- Grips one blade of a C20 plug and passes 16 A to the wiring; 12 per unit, 48,000 a year.
- Datum: the blade's axis; z = 0 on the case's front, the back is at negative z (mm).
- The blade, 6 wide (x) and 2 thick (y), comes through a slot 2.4 high that ends at z 0.6.
- Pulling the blade out should take 5 to 20 N.
- Housing room: x -5.5 to 6, y -3.2 to 3.2, z 0.6 to -27.
- Guide ribs at x ±3.45 leave 5.8 to 5.9 between them in y. A ledge at z -16.9, x 3.8 to 7, takes the pull; a cap at z -27 takes the push.
- The way out is a slot 7x1 at y 2.45, through a cap ending at z -30.9.
- Two 4 mm² conductors are soldered on behind it, within z -42.
- Air up to 60 °C.

It must be spring, conductor and solder terminal in one, so I stamp it from 0.8 mm spring-temper phosphor bronze and tin it. Bends have an inside radius of 1.6 mm, two thicknesses.

A U-shaped web, 10 mm long and 5.7 mm across, sits between the guide ribs with 0.1 mm of end play. Two leaves rise from it and close to 0.7 mm, so the blade spreads each by 0.65 mm. I estimate 13 N a leaf; at friction of 0.27 to 0.63 the pull is 7 to 16 N. This is to be tested, as the leaf's root is worked close to yield. A 0.8 mm fillet eases it.

The leaves taper from 5 to 3.8 mm, to open freely between the ribs. Their tips flare to 3 mm, wider than the slot, so a blade can't catch them.

One side runs on as a 6.8 mm tab to z -41. Its eye, 5.6 x 2.8 mm, takes both conductors side by side.

The part in CadQuery (millimetres):

```python
"""Outlet contact. Two sprung leaves joined by a web; one of them runs on as a solder tab."""

import math

import cadquery as cq

STRIP, STRIP_R, TAB_W = 0.8, 1.6, 6.8
LEAF_W, LEAF_TIP_W, LEAF_FILLET = 5, 3.8, 0.8  # tapered, so that the tips open between the guide ribs
LEAF_Y, WEB_X = 2.45, 5.85  # middle of each leaf, outside of the web that joins them
WEB_FRONT, WEB_BACK, TAB_END, TAB_CHAMFER = -17, -27, -41, 0.8
EYE_Z, EYE_L, EYE_W = -36.5, 5.6, 2.8  # the solder eye takes two conductors of 4 mm2
LEAF_ROOT, LEAF_IN, LEAF_RUN = 1.2, 9.1, 10.5  # the leaves close to 0.7; each presses a blade of 2 with about 13 N
LEAF_OUT, LEAF_TIP = 36, 2  # their tips open to 3, and so lie hidden behind the slot's edges

mean_r = STRIP_R + STRIP / 2


def leaf_side(offset):
    """Corner points (y, z) of a leaf's side, at an offset from the middle of the strip."""
    along = [cq.Vector(-math.sin(a), math.cos(a)) for a in (0, math.radians(LEAF_IN), math.radians(LEAF_IN - LEAF_OUT))]
    across = [cq.Vector(d.y, -d.x) for d in along]
    start = cq.Vector(LEAF_Y, WEB_FRONT)
    root = start + along[0] * LEAF_ROOT
    knee = root + (across[1] - across[0]) * mean_r
    run = knee + along[1] * LEAF_RUN
    nose = run + (across[1] - across[2]) * mean_r
    end = nose + along[2] * LEAF_TIP
    middle = (start, root, knee, run, nose, end)
    normals = (across[0], across[0], across[1], across[1], across[2], across[2])
    return [(p + n * offset).toTuple()[:2] for p, n in zip(middle, normals)]


outer, inner = leaf_side(STRIP / 2), leaf_side(-STRIP / 2)
leaves = (
    cq.Workplane("YZ")
    .moveTo(*outer[0])
    .lineTo(*outer[1])
    .tangentArcPoint(outer[2], relative=False)
    .lineTo(*outer[3])
    .tangentArcPoint(outer[4], relative=False)
    .lineTo(*outer[5])
    .lineTo(*inner[5])
    .lineTo(*inner[4])
    .tangentArcPoint(inner[3], relative=False)
    .lineTo(*inner[2])
    .tangentArcPoint(inner[1], relative=False)
    .lineTo(*inner[0])
    .close()
    .extrude(LEAF_W / 2, both=True)
    .mirror("XZ", union=True)
)

tip = inner[5][1]
taper = (
    cq.Workplane("XZ")
    .polyline([(-LEAF_W / 2, WEB_FRONT), (LEAF_W / 2, WEB_FRONT), (LEAF_W / 2, WEB_FRONT + LEAF_ROOT), (LEAF_TIP_W / 2, tip),
               (-LEAF_TIP_W / 2, tip), (-LEAF_W / 2, WEB_FRONT + LEAF_ROOT)])
    .close()
    .extrude(2 * LEAF_Y, both=True)
)
leaves = leaves.intersect(taper)

web_l = WEB_FRONT - WEB_BACK
web_plane = cq.Workplane("XY", origin=(0, 0, WEB_BACK))
web_inside = (
    web_plane.rect(2 * (WEB_X - STRIP), 2 * LEAF_Y - STRIP).extrude(web_l)
    .edges("|Z").fillet(STRIP_R)
)
web_opening = (
    cq.Workplane("XY", origin=(-TAB_W / 2 - WEB_X, 0, WEB_BACK))
    .box(WEB_X, 4 * LEAF_Y, web_l, centered=(False, True, False))
)
web = (
    web_plane.rect(2 * WEB_X, 2 * LEAF_Y + STRIP).extrude(web_l)
    .edges("|Z").fillet(STRIP_R + STRIP)
    .cut(web_inside)
    .cut(web_opening)
)

tab = (
    cq.Workplane("XY", origin=(0, LEAF_Y, TAB_END))
    .box(TAB_W, STRIP, WEB_BACK - TAB_END, centered=(True, True, False))
    .edges("|Y and <Z").chamfer(TAB_CHAMFER)
)
eye = cq.Workplane("XZ", origin=(0, 0, EYE_Z)).slot2D(EYE_L, EYE_W, 90).extrude(-2 * LEAF_Y)

contact = (
    web.union(leaves)
    .edges("|Y")
    .edges(cq.selectors.BoxSelector((-LEAF_W / 2 - 0.1, -2 * LEAF_Y, WEB_FRONT - 0.1),
                                    (LEAF_W / 2 + 0.1, 2 * LEAF_Y, WEB_FRONT + 0.1)))
    .fillet(LEAF_FILLET)
    .union(tab)
    .cut(eye)
)

result = contact
```
